Each pole of a mains circuit breaker has a stepped hole through its 1.5 mm moulded side wall: 4.6 mm across for the outer 0.8 mm, then 2.6 mm across for the rest. On the inside, the corner of a rib 1.5 mm high stands 1.77 mm from the hole's axis, and the corner of a taller rib 1.98 mm from it. Design the piece that closes this hole for good. The next pole lies flat against the wall, so nothing may stand proud of the outer face. Live parts and arc gas are on the inner side, so the piece must insulate, resist flame and never work loose. We need 180,000 a year.

The hole has to be shut permanently, flush outside, with an insulator. I mould the plug in flame-retardant PA6-GF30. Its disc is 4.5 mm across and 0.8 mm thick, so it fills the recess with 0.05 mm of play all round and ends level with the wall.

Only 0.7 mm of wall is left behind the recess, too little to trust a press fit. A 2.5 mm stud therefore passes through the 2.6 mm hole and is staked hot on the inside to a head 3.3 mm across and 0.5 mm thick, which overlaps the hole by 0.35 mm all round. A head one and a half times as wide as the stud, 3.75 mm, would run 0.1 mm into the corner of the low rib; this one clears it by 0.1 mm. The stud is moulded about 0.9 mm longer than the wall to supply the plastic for that head. The gate sits on the stud's end, where staking hides it. The outer face has a slot 1 mm wide and 0.4 mm deep.

CAD program (CadQuery, mm):

```python
"""Port plug."""

import cadquery as cq

WALL = 1.5
PLAY = 0.1
PORT_D = 4.6
PORT_STUD, PORT_SEAT = 2.5, 0.8
PORT_HEAD = 3.3  # clears the corner of the low rib by 0.1


def stud(diameter, head, root, end, fitted):
    # Passes through a wall and is staked hot behind it
    height = 0.5
    return (
        cq.Workplane("YZ", origin=(root, 0, 0))
        .circle(diameter / 2)
        .extrude(end - root)
        .union(
            cq.Workplane("YZ", origin=(end, 0, 0))
            .circle((head if fitted else diameter) / 2)
            .extrude(height * (1 if fitted else (head / diameter) ** 2))
        )
    )


fitted = True

plug = (
    cq.Workplane("YZ")
    .circle((PORT_D - PLAY) / 2)
    .extrude(PORT_SEAT)
    .union(stud(PORT_STUD, PORT_HEAD, PORT_SEAT, WALL, fitted))
    .cut(cq.Workplane("YZ").rect(PORT_D + 1, 1).extrude(0.4))
)

result = plug
```
